An artificial knee needs a rounded front that turns with its head and fills the opening in the shin's cover. Measured from the knee axis, the head has a flat front face 22.5 mm ahead, 41 mm wide, with two holes 5 mm across and 5 mm deep at axis height, 9 mm to each side. The cover is hollowed to a sphere of 35.5 mm radius about the axis, and its opening is 48 mm wide, with its front rim 24 mm ahead of the axis and 26 mm above it. With the leg straight, a fixed pad lies 23 mm below the axis. The head turns through 135 degrees. The part carries only knocks and kneeling, in rain and bath water; 200 are wanted yearly.

To keep an even gap as the head turns, the front has to be part of a sphere centred on the knee axis. A radius of 34.5 mm leaves 1 mm to the cover. For the first 12 degrees of bend the upper edge is still below the cover's rim, and up to 4 mm stand open before the head's flat face. From there the 1 mm holds up to a bend of about 88 degrees: there the lower edge, which starts 41 degrees below straight ahead, passes the cover's rim, 47 degrees above it. At 135 degrees about 28 mm stand open between them, and the gap can trap a finger as the leg straightens. The pad leaves no room for a longer piece, so the wearer's instructions must warn to keep fingers out. The back is flat and lies on the head.

Seen from the front it is 39.5 mm wide and runs from 22.5 mm below the axis to 20 mm above, with 14 mm corners. Its lower edge thus clears the pad by 0.5 mm when the leg is straight. The piece is 12 mm thick in the middle and about 2 mm at the lower corners, so a knock meets solid material.

Two pegs, 4.8 mm across and 4 mm long, place it in the head's holes, and glue holds it. PA12 is tough and light. At this number, printing from powder gives the dome without a mould.

CAD program (build123d, mm):

```python
"""Knee cap."""

import math
from build123d import *

head_front = -22.5
head_nose = -23
knee_cap_r, knee_cap_w, knee_cap_top, knee_cap_corner, peg_x = 34.5, 39.5, 20, 14, 9
SIDES = (-1, 1)
ON = (Align.CENTER, Align.CENTER, Align.MIN)


def outline(points, radius=0):
    with BuildSketch() as sketch:
        area = sum(a[0] * b[1] - b[0] * a[1] for a, b in zip(points, [*points[1:], points[0]]))
        Polygon(*(points if area > 0 else points[::-1]), align=None)
        if radius:
            fillet(sketch.vertices(), radius)
    return sketch.sketch


def rectangle(x0, x1, y0, y1, radius=0):
    return outline([(x0, y0), (x1, y0), (x1, y1), (x0, y1)], radius)


def prism(sketch, plane, start, end, mode=Mode.ADD, taper=0):
    """Extrudes a sketch from start to end along the plane's normal."""
    return extrude(plane.offset(start) * sketch, abs(end - start), dir=plane.z_dir * math.copysign(1, end - start), taper=taper, mode=mode)


def facing(at, way):
    """A place whose Z points along way."""
    return Plane(at, z_dir=way).location


def boss(at, way, d, length):
    with Locations(facing(at, way)):
        Cylinder(d / 2, length, align=ON)


with BuildPart() as piece:
    Sphere(knee_cap_r, rotation=(0, 0, 90))
    prism(rectangle(-knee_cap_w / 2, knee_cap_w / 2, head_nose + 0.5, knee_cap_top, knee_cap_corner), Plane.XZ, -head_front, 40, Mode.INTERSECT)
    for side in SIDES:
        boss((side * peg_x, head_front, 0), (0, 1, 0), 4.8, 4)

result = piece.part
```
